To move a pedestal along its bed, a toothed wheel under the foot rolls on an 08B-1 chain (12.7 mm pitch, 8.51 mm rollers, 7.75 mm inner width) that lies straight and fixed in a trough; the pedestal is lowered onto it from above. The wheel sits on a 16 mm shaft whose axis is 30.5 mm above the chain's centre line and 37 mm above the trough's floor, with a 5 mm cross pin 19 mm from the chain's mid-plane, and the foot leaves it 38 mm around the axis and 30 mm to either side of that plane. It is turned only by hand, pulls with about 123 N among oil and dust, and is needed 200 times a year.

The shaft's height sets the number of teeth: 12.7 / (2 × sin 12°) = 30.5 mm is the pitch radius of 15. One turn moves the pedestal 15 × 12.7 = 190.5 mm. At 66 mm across, the tips clear the trough's floor by 4 mm.

The teeth are 7.2 mm wide, which leaves 0.55 mm of play between the chain's plates. Their outer 6 mm taper to 4.2 mm at the tip, so that they find their way between the plates as the pedestal comes down.

A 32 mm hub reaches 28 mm from the mid-plane on one side. It brings the pin hole out beside the teeth, where drill and punch pass the rim. The pin bears 123 N × 30.5 mm / 16 mm ≈ 235 N on each side.

The blank is turned and reamed from C45, and the teeth are milled. Turned by hand for a few revolutions at a time, it can stay soft.

The model, in build123d:

```python
"""Sprocket."""

import math
from functools import cache
from build123d import *

PITCH = 12.7
CHAIN_ROLLER = 8.51
TEETH, SPROCKET_OD, SPROCKET_T, SPROCKET_HUB_D, SPROCKET_HUB_END, SPROCKET_PIN_Y = 15, 66, 7.2, 32, 28, 19
PITCH_R = PITCH / 2 / math.sin(math.pi / TEETH)
SHAFT_D = 16
SPROCKET_PIN = (5, 28)
X = Vector(1, 0, 0)
UP = (Align.CENTER, Align.CENTER, Align.MIN)
CUT = Mode.SUBTRACT


def polar(radius, angle, centre=(0, 0)):
    return centre[0] + radius * math.cos(math.radians(angle)), centre[1] + radius * math.sin(math.radians(angle))


def outline(corners):
    """Sketch through corners (a, b) or (a, b, radius)."""
    with BuildSketch(mode=Mode.PRIVATE) as sketch:
        points = [c[:2] for c in corners]
        area = sum(p[0] * q[1] - q[0] * p[1] for p, q in zip(points, points[1:] + points[:1]))
        Polygon(*(points if area > 0 else points[::-1]), align=None)
        for a, b, radius in (c for c in corners if len(c) > 2):
            fillet(sketch.vertices().sort_by_distance((a, b, 0))[0], radius)
    return sketch.sketch


def bosses(places, along, d, length, mode=Mode.ADD):
    with Locations(*[Plane(p, z_dir=along).location for p in places]):
        Cylinder(d / 2, length, align=UP, mode=mode)


def holes(places, along, d, depth):
    bosses(places, along, d, depth, CUT)


def turned(corners, mode=Mode.ADD):
    """Revolves corners (radius, z) about z."""
    revolve(Plane.XZ * outline(corners), Axis.Z, mode=mode)


@cache
def make_sprocket():
    """15 teeth for 08B-1; a gap points along x"""
    rim, side, seat = SPROCKET_OD / 2, SPROCKET_T / 2, CHAIN_ROLLER / 2 + 0.1
    with BuildPart() as sprocket:
        turned([(SHAFT_D / 2, -side), (rim - 6, -side), (rim, 1.5 - side), (rim, side - 1.5), (rim - 6, side), (SPROCKET_HUB_D / 2, side, 1),
                (SPROCKET_HUB_D / 2, SPROCKET_HUB_END), (SHAFT_D / 2, SPROCKET_HUB_END)])
        apex = (PITCH_R - seat / math.sin(math.radians(28)), 0)
        gap = outline([(*apex, seat), polar(16, -28, apex), polar(16, 28, apex)])
        with BuildSketch():
            with PolarLocations(0, TEETH):
                add(gap)
        extrude(amount=side, both=True, mode=CUT)
        holes([(-rim, 0, SPROCKET_PIN_Y)], X, SPROCKET_PIN[0], 2 * rim)
    return sprocket.part


result = make_sprocket()
```
